The hollow drive in a robot's waist ends in a brake, with an encoder behind it. This part covers the encoder, and holds a plastic cable liner that runs through the drive. Heights run from the brake's rear face, away from the motor; angles are seen from the output side.

- Brake: a rim 124.94 mm across and 1 mm high to centre on. Three M3 screws at 0°, 120° and 240° on a 133.5 mm circle pass through it.
- The encoder's wheel, 72 mm across, turns at up to 2,600 rpm and reaches z 8.
- Liner: snaps into a round hole; its groove is 47.94 mm across and 2.1 wide.
- Motor socket at radius 56, 60°: 8 x 8 mm, with ears 14 mm wide up to z 8.8. It must not pull out with its plug.
- Brake socket at radius 56, −60°: 7 x 7 mm. Encoder plug at radius 41, 180°: 9 x 14 mm with finger room.
- Must pass a 142 mm bore. 100 a year.

The liner's groove sets the floor: 2 mm thick, with a 48 mm hole for the liner to snap into. The turning wheel sets the depth. With 11 mm over all, the floor's inside lies at z 9, which clears the wheel by 1 mm.

It is a shallow cup, so I turn it from aluminium and mill the windows; a mould or die would never pay at 100 a year. The outside is 141.4 mm across and passes the bore. The inside is 125 mm and centres on the brake's rim. That leaves a wall of 8.2 mm, wide enough for the three 3.4 mm screw holes with over 2 mm of metal on each side.

The motor's window is 8.4 x 11 mm. The socket's body passes it, but its 14 mm ears don't, so the floor takes the pull when someone unplugs the motor. The brake's window is 9 x 10 mm, the encoder's 9 x 14. All have rounded corners for the cutter.

The part in build123d (millimetres):

```python
"""Rear cover 40, drawn in the drive's own frame: the brake's rear face lies at z -57.5, and the brief's heights run down from it, toward -z."""

import math
from dataclasses import dataclass
from build123d import *

LEAD_IN = 0.5
CLEAR = {2: 2.2, 3: 3.4, 4: 4.5, 5: 5.5, 6: 6.6, 16: 18}
WASHER = {3: (7, 0.6), 4: (9, 0.8), 5: (10, 1), 6: (12, 1.6)}  # ISO 10673 N, captive on the screws that bear on castings: outside, thickness
DOWEL_L = {3: 12, 4: 16, 5: 16, 6: 20}  # ISO 2338 m6, pressed into H7 holes
SLOT_PLAY, SLOT_RUN = 0.06, 0.8  # the slots that take the dowels of gears and drum are so much wider and longer than the dowel


@dataclass(frozen=True)
class Actuator:
    """One frame size. Its z runs toward the output from the face that seats on the link."""
    size: int
    gear_d: float
    gear_pcd: float
    screw: int
    bolt_length: int
    ring_h: float  # the gear's fixed ring
    gear_h: float
    output_d: float
    output_pcd: float
    output_holes: int
    flange_t: float
    frame_d: float
    stator_d: float
    stator_bore: float
    stack: float
    winding: float
    rotor_bore: float
    hub_d: float  # the frame's bearing hub; the yoke's cup reaches over it, and carries the magnets' flux
    shaft_d: float
    bore: float
    bearing_d: float
    bearing_w: float
    oil_seal_d: float
    core_h: float  # the brake's field core
    seal_d: float  # the joint's outer lip seal
    seal_w: float
    key: float  # square, and half sunk in the thin shaft
    key_l: float

    output_z = property(lambda a: a.flange_t + a.gear_h)
    ring_z = property(lambda a: a.flange_t + a.ring_h)
    spline_d = property(lambda a: a.size * 2.54)
    cam_z = property(lambda a: a.output_z - 13)
    cam_pcd = property(lambda a: a.shaft_d + 6)
    cam_pilot = property(lambda a: a.bore + 3 - 0.04)
    hub_back = property(lambda a: -a.stack / 2 - 1)
    bearing_z = property(lambda a: a.hub_back + 1.5)
    spacer_z = property(lambda a: a.bearing_z + a.bearing_w)
    spacer_l = property(lambda a: a.hub_front - a.bearing_w - a.spacer_z)
    hub_front = property(lambda a: a.collar_z - 1)
    collar_d = property(lambda a: a.shaft_d + 14)  # the shaft's collar carries the cam, and the oil seal runs on its rim
    collar_z = property(lambda a: a.cam_z - COLLAR_L)
    oil_seal_z = property(lambda a: a.collar_z + 1)
    seal_rim = property(lambda a: a.oil_seal_z + OIL_SEAL_W + LEAD_IN)  # the frame's front edge
    nose_d = property(lambda a: a.shaft_d + 17)  # the wave generator's land for the gear's front seal
    brake_hub_d = property(lambda a: a.shaft_d + 8)
    stack_front = property(lambda a: MOTOR_FLOOR - 1 - a.winding)
    stack_back = property(lambda a: a.stack_front - a.stack)
    brake_front = property(lambda a: a.stack_back - a.winding - 1.5)
    frame_back = property(lambda a: a.brake_front - BRAKE_STACK)
    brake_back = property(lambda a: a.frame_back - a.core_h)
    board_z = property(lambda a: a.brake_back - BOARD_POST)
    disc_z = property(lambda a: a.board_z - BOARD_T - DISC_GAP)
    back = property(lambda a: a.brake_back - ENCODER_H)
    disc_d = property(lambda a: a.shaft_d + 17)
    lead_r = property(lambda a: max(a.stator_d / 2 - 6.5, (a.disc_d + MOTOR_SOCKET) / 2 + 2))  # the sockets stand 2 clear of the code disc at least
    tie_pcd = property(lambda a: (a.frame_d + a.stator_d) / 2)
    board_r = property(lambda a: a.shaft_d / 2 + 11.5)  # the board's middle line
    liner_d = property(lambda a: a.bore - 1.4)
    liner_slit_l = property(lambda a: a.bore // 4 + 12)
    guide_d = property(lambda a: a.liner_d + 0.3)  # the next link's bore, in which the liner's far end runs
    guide_core = property(lambda a: a.bore - 5)
    seal_z = property(lambda a: a.flange_t + 2)
    seat_ring = property(lambda a: 2.5 * a.screw + 6)  # depth of the link's wall round the pilot
    seat_thread = property(lambda a: max(2 * a.screw + 2, 9))
    cable_hole = property(lambda a: a.bore + 8)
    spot_d = property(lambda a: WASHER[a.screw][0] + 1)
    dowel_l = property(lambda a: DOWEL_L[a.screw])
    dowel_out = property(lambda a: 1.5 * a.screw)  # how far the output's dowels stand into the next link
    clock_out = property(lambda a: (a.dowel_l - a.flange_t) / 2)  # and the dowel through the frame into link and gear
    dowel_slot = property(lambda a: (a.screw + SLOT_RUN, a.screw + SLOT_PLAY))
    output_slot_depth = property(lambda a: a.dowel_out + 0.5)
    clock_slot_depth = property(lambda a: a.clock_out + 0.5)
    clock = property(lambda a: circle_of(a.gear_pcd, [180]))

    @property
    def output_dowels(self):
        """Two dowels between the threads. They back up the screws' grip, and the link fits one way only."""
        return circle_of(self.output_pcd, [way * (90 - 180 / self.output_holes) for way in (1, -1)])

    @property
    def bend_screws(self):
        """The output threads that a bend joint, the waist or a tool flange takes: all twelve at shoulder and elbow, else eight."""
        return circle_of(self.output_pcd, GEAR_BOLTS if self.output_holes == 16 else [30 * k for k in range(12) if k % 3 or self.size < 40])

    @property
    def roll_screws(self):
        """The eight that a roll joint takes: three under the cover, five in the open."""
        step = 360 / self.output_holes
        return circle_of(self.output_pcd, [-step, 0, step, *(180 + k * step for k in range(-2, 3))])


SIZE_40 = Actuator(size=40, gear_d=170, gear_pcd=158, screw=6, bolt_length=55, ring_h=34, gear_h=51, output_d=135, output_pcd=122, output_holes=12,
                   flange_t=9, frame_d=142, stator_d=125, stator_bore=97, stack=20, winding=6, rotor_bore=87, hub_d=79.5,
                   shaft_d=55, bore=48, bearing_d=72, bearing_w=9, oil_seal_d=78, core_h=18, seal_d=186, seal_w=8, key=4, key_l=36)
MOTOR_FLOOR = 2
BRAKE_STACK = 7
ENCODER_H = 11
REAR_WALL = 2
BOARD_POST = 1
BOARD_T = 1.6
DISC_GAP = 2.4
COLLAR_L = 10.5
OIL_SEAL_W = 4
MOTOR_SOCKET = 8
SOCKET_PLAY = 0.2
MOTOR_ANGLE, BRAKE_ANGLE, BOARD_ANGLE = 60, -60, 180  # where the three sockets stand on the rear cover
GEAR_BOLTS = [22.5 + 45 * k for k in range(8)]
TIE_SCREWS = [0, 120, 240]


def polar(radius, angle):
    return radius * math.cos(math.radians(angle)), radius * math.sin(math.radians(angle))


def circle_of(pcd, angles):
    return [polar(pcd / 2, angle) for angle in angles]


def broken(profile):
    """A half section of (r, z) corners; a third number chamfers that corner."""
    out = []
    for before, here, after in zip([profile[-1], *profile], profile, [*profile[1:], profile[0]]):
        if len(here) == 2:
            out.append(here)
            continue
        for other in (before, after):
            share = here[2] / math.dist(here[:2], other[:2])
            out.append((here[0] + (other[0] - here[0]) * share, here[1] + (other[1] - here[1]) * share))
    return out


def turned(profile, plane=Plane.XY, mode=Mode.ADD, rounds=()):
    """Revolves a half section about the plane's normal; rounds: (corner, radius)."""
    with BuildSketch(Plane(plane.origin, x_dir=plane.x_dir, z_dir=-plane.y_dir)) as section:
        with BuildLine():
            Polyline(broken(list(profile)), close=True)
        make_face()
        for corner, radius in rounds:
            fillet(section.vertices().sort_by_distance((*corner, 0))[0], radius)
    revolve(section.sketch, Axis(plane.origin, plane.z_dir), mode=mode)


def drilled(plane, points, d, depth):
    """Holes that go in against the plane's normal."""
    with Locations(plane), Locations(*points):
        Cylinder(d / 2, depth, align=(Align.CENTER, Align.CENTER, Align.MAX), mode=Mode.SUBTRACT)


def facing(z, way=1):
    """A plane at height z that keeps x, and looks up or down."""
    return Plane((0, 0, z), x_dir=(1, 0, 0), z_dir=(0, 0, way))


def encoder_window_r(a):
    return a.board_r + 2


def rear_windows(a):
    """Radius, angle, radial and tangential size of the windows for the motor, brake and encoder plugs."""
    return [(a.lead_r, MOTOR_ANGLE, MOTOR_SOCKET + 2 * SOCKET_PLAY, 11), (a.lead_r, BRAKE_ANGLE, 9, 10), (encoder_window_r(a), BOARD_ANGLE, 9, 14)]


def rear_cover_section(a):
    r = a.frame_d / 2 - 0.3
    return [(r, a.back, LEAD_IN), (r, a.brake_back, 0.3), (a.stator_d / 2, a.brake_back, 0.3), (a.stator_d / 2, a.back + REAR_WALL),
            (a.bore / 2, a.back + REAR_WALL), (a.bore / 2, a.back, 0.3)]


a = SIZE_40

with BuildPart() as part:
    turned(rear_cover_section(a))
    drilled(facing(a.brake_back), circle_of(a.tie_pcd, TIE_SCREWS), CLEAR[3], ENCODER_H)
    with BuildSketch(facing(a.back)):
        for radius, angle, deep, wide in rear_windows(a):
            with Locations(polar(radius, angle)):
                RectangleRounded(deep, wide, 2.2, rotation=angle)
    extrude(amount=REAR_WALL, mode=Mode.SUBTRACT)

result = part.part
```
